Please design the top member over a lifting column's bay in a welded vehicle frame. Each vehicle has four such bays, two of them mirrored, which makes 48 pieces a year.

Measure x from the vehicle's centreline, y from the middle of the bay and z from the floor, in mm. Crossbeams close the bay at y = ±230. A 20 mm side wall, outer face at x = 950, ends at z = 390. Deck sheets lie at z = 410. Their M6 screws come at x = 763 and 807 at y = 180, and at x = 807 at y = -180; in the mirrored bays the signs of y change. The column's bellows begins at x = 970.

The column's bracket pulls the top of the wall outward with 30 kN. Frame bending presses the member lengthwise with 45 kN. Indoor use.

Wall and deck leave exactly 20 mm of height, so this is a flat S355 plate, laser cut to 213 x 460 mm and welded in between the crossbeams. Its outer edge at x = 958 covers the wall and stays 12 mm off the bellows.

The outward pull bends it in its own plane, where it is 213 mm deep: 30 kN x 460 mm / 4 over 151,000 mm³ gives 23 MPa. The lengthwise 45 kN adds 11 MPa at the section through two threads. Strength is therefore not the limit.

The screw pattern differs between the plain and the mirrored bays. I put M6 threads at x = 763 and 807 at both y = 180 and y = -180. One of the four stays empty in each bay, but a single part then fits all four. The edge nearer the threads must face inward. The threads are finished after welding.

The model, in CadQuery:

```python
"""Lift rail. x and y are measured as in the brief; z = 0 is the plate's underside, 390 above the floor."""

import cadquery as cq

LIFT_Y = 1225
PLATE_T = 20
RAIL_IN = 745
RAIL_OUT = 958
BAY_HALF = 230
EDGE_X, GUARD_SCREW_X = 763, 807
SCREW_Y = 1045

half = BAY_HALF

threads = [(x, s * (LIFT_Y - SCREW_Y)) for x in (EDGE_X, GUARD_SCREW_X) for s in (1, -1)]
bar = (
    cq.Workplane("XY")
    .moveTo(RAIL_IN, -half)
    .lineTo(RAIL_OUT, -half)
    .lineTo(RAIL_OUT, half)
    .lineTo(RAIL_IN, half)
    .close()
    .pushPoints(threads)
    .circle(6 / 2)
    .extrude(PLATE_T)
)

result = bar
```
